Insulation is wanted between the field coils and the steel poles of an alternator's rotor. One piece is to cover one flank of a pole and the underside of the shoe on that side; there are four poles, so eight pieces a machine and 2,400 a year.

Distances are from the shaft's axis and the pole's centre plane. The flank lies 40 mm from the centre plane. The shoe's underside is 108 mm from the axis and runs out to 81 mm from the centre plane. Core and end plates together are 326 mm long, with a laminate block beyond each end. The coil is wound tight against the insulation, 36 mm thick, and reaches inward to 48 mm from the axis.

The field sees about 106 V at most. At 1,500 rpm the coil presses outward on the shoe. Insulation is class H, 180 °C, and the whole rotor is soaked in varnish afterwards. Thickness costs winding room.

At 180 °C most films and papers give up, so I choose aramid paper, which also soaks up the varnish. Steel dies cut the flat blanks cheaply at 2,400 a year, and a hot fold sets the corner.

The piece is a plain L. One leg, 63 mm, lies on the flank; the other, 41 mm, lies under the shoe as far as its edge. With no seam in the corner, no gap is left there between coil and steel. The same piece fits either flank when it is turned round.

It is 0.25 mm thick. About 100 V asks little of it, but it has to survive winding and the coil's throw. Even if the coil were solid copper, 60 mm deep at a mean radius of 78 mm, the pressure would be 8,900 x 0.060 x 157² x 0.078 = 1.0 MPa, which the paper bears easily.

The edges reach past what they protect: 3 mm below the coil's foot, and 2 mm beyond the end plates, whose cut edges could otherwise touch the wire.

The part in OpenSCAD (millimetres):

```openscad
// Pole liner. Lies on a pole's flank and under its shoe; origin in the middle of the core.

$fn = 96;

BEND_R = 0.3;  // inside bend radius
CORE_L = 320;
LINER_T = 0.25;
POLE_W = 80;
SHOE_W = 162;
SHOE_R = 108;
COIL_FOOT = 48;
DAMPER_T = 3.04;

half = CORE_L / 2 + DAMPER_T + 2;

function arc(centre, r, from, to) =
    let (steps = ceil($fn * abs(to - from) / 360))
    [for (i = [0:steps])
        let (a = from + (to - from) * i / steps)
        centre + r * [cos(a), sin(a)]];

// Section of folded sheet: under the shoe, round the bend and down the pole's flank.
module section() {
    outer = BEND_R + LINER_T;
    centre = [POLE_W / 2 + outer, SHOE_R - outer];
    polygon(concat(
        [[SHOE_W / 2, SHOE_R]],
        arc(centre, outer, 90, 180),
        [[POLE_W / 2, COIL_FOOT - 3], [POLE_W / 2 + LINER_T, COIL_FOOT - 3]],
        arc(centre, BEND_R, 180, 90),
        [[SHOE_W / 2, SHOE_R - LINER_T]]
    ));
}

rotate([90, 0, 90])
    linear_extrude(height = 2 * half, center = true)
        section();
```
